Coolant must not get under the encoder cover of a servo motor, and this gasket seals the cover against the flat rear shield; positions are from the shaft's axis. The cover's flange is 90 mm square with 9.5 mm corners and an 80 mm opening, and carries a tower 44 mm wide that rises to 59 mm, its opening 39 mm wide up to 51.5 mm and 23 mm wide from there to 55.5 mm; four M4 screws in a 71 mm square pull it down with no metal stop, and a centring ring of 79.6 mm diameter, 3 mm high, stands up from the shield through the joint. The joint can reach about 118 °C, and 20,000 gaskets are needed a year.

The joint is flat but keyhole-shaped, so an O-ring would need a milled groove round the tower. A flat gasket needs none, and a steel-rule die cuts it from sheet in one stroke.

HNBR stands the heat and coolant oil. The sheet is 1 mm thick and is meant to be squeezed to 0.8 mm, or 20%. Nothing but the screws' torque sets that squeeze, so the torque has to be controlled.

The outline follows the 90 mm flange. At the tower the gasket is 46 mm wide, 1 mm more on each side than the casting, so a small misplacement still leaves the outer edges of the tower's 2.5 mm walls on rubber. The opening matches the cover's up to 51.5 mm, where it ends, and its 80 mm round part clears the centring ring by 0.2 mm all round. Four 4.5 mm holes pass the screws and hold the gasket in place during assembly.

The model, in FreeCAD:

```python
"""Cover gasket."""

import math
import FreeCAD as App
import Part
from FreeCAD import Vector

COVER_BORE = 80
COVER_WALL = 2.5
COVER_FLANGE = 90
COVER_PITCH = 71
COVER_HOLE = 4.5
TOWER_W = 44
TOWER_TOP = 59
LEDGE_T = 7.5
GASKET_T = 1


def square(pitch):
    return [(x * pitch / 2, y * pitch / 2) for x, y in ((1, 1), (-1, 1), (-1, -1), (1, -1))]


def arc(start, middle, end):
    return Part.Arc(start, middle, end).toShape()


def line(start, end):
    return Part.LineSegment(start, end).toShape()


def corner_arcs(corners):
    """For each corner (x, y, radius) of a closed outline: the start, middle and end of its rounding."""
    for before, corner, after in zip(corners[-1:] + corners[:-1], corners, corners[1:] + corners[:1]):
        tip = Vector(corner[0], corner[1], 0)
        a = (Vector(before[0], before[1], 0) - tip).normalize()
        b = (Vector(after[0], after[1], 0) - tip).normalize()
        half, radius = math.acos(a.dot(b)) / 2, corner[2]
        reach = radius / math.tan(half)
        yield [tip + a * reach, tip + (a + b).normalize() * (radius * (1 / math.sin(half) - 1)), tip + b * reach]


def outline(corners):
    """A face through corners (x, y, radius), each of them rounded."""
    arcs = list(corner_arcs(corners))
    edges = []
    for a, b in zip(arcs, arcs[1:] + arcs[:1]):
        edges += [arc(*a), line(a[-1], b[0])]
    return Part.Face(Part.Wire(edges))


def keyhole(diameter, width, top, radius):
    """The cover's cup with the tower that carries the signal socket."""
    cup, side = diameter / 2, width / 2
    # centres of the roundings where the tower meets the cup, and at its top
    x = side + radius
    neck = Vector(x, math.sqrt((cup + radius) ** 2 - x ** 2), 0)
    corner = Vector(side - radius, top - radius, 0)
    inward = Vector(neck).normalize() * -1
    right = [
        neck + inward * radius,
        neck + (inward + Vector(-1, 0, 0)).normalize() * radius,
        Vector(side, neck.y, 0),
        Vector(side, corner.y, 0),
        corner + Vector(1, 1, 0).normalize() * radius,
        Vector(corner.x, top, 0),
    ]
    left = [Vector(-p.x, p.y, 0) for p in right[::-1]]
    edges = [
        arc(*right[:3]),
        line(right[2], right[3]),
        arc(*right[3:]),
        line(right[5], left[0]),
        arc(*left[:3]),
        line(left[2], left[3]),
        arc(*left[3:]),
        arc(left[5], Vector(0, -cup, 0), right[0]),
    ]
    return Part.Face(Part.Wire(edges))


def cover_mouth():
    return keyhole(COVER_BORE, TOWER_W - 2 * COVER_WALL, TOWER_TOP - LEDGE_T, 2.5)


def cover_gasket_outline():
    edge, corner, neck, top = COVER_FLANGE / 2, (COVER_FLANGE - COVER_PITCH) / 2, TOWER_W / 2 + 1, TOWER_TOP
    side = [(edge, -edge, corner), (edge, edge, corner), (neck, edge, 2), (neck, top, 2)]
    return side + [(-x, y, r) for x, y, r in side[::-1]]


gasket = outline(cover_gasket_outline()).extrude(Vector(0, 0, GASKET_T))
gasket = gasket.cut(cover_mouth().extrude(Vector(0, 0, GASKET_T)))
for x, y in square(COVER_PITCH):
    gasket = gasket.cut(Part.makeCylinder(COVER_HOLE / 2, GASKET_T, Vector(x, y, 0)))

result = gasket
Part.show(result)
```
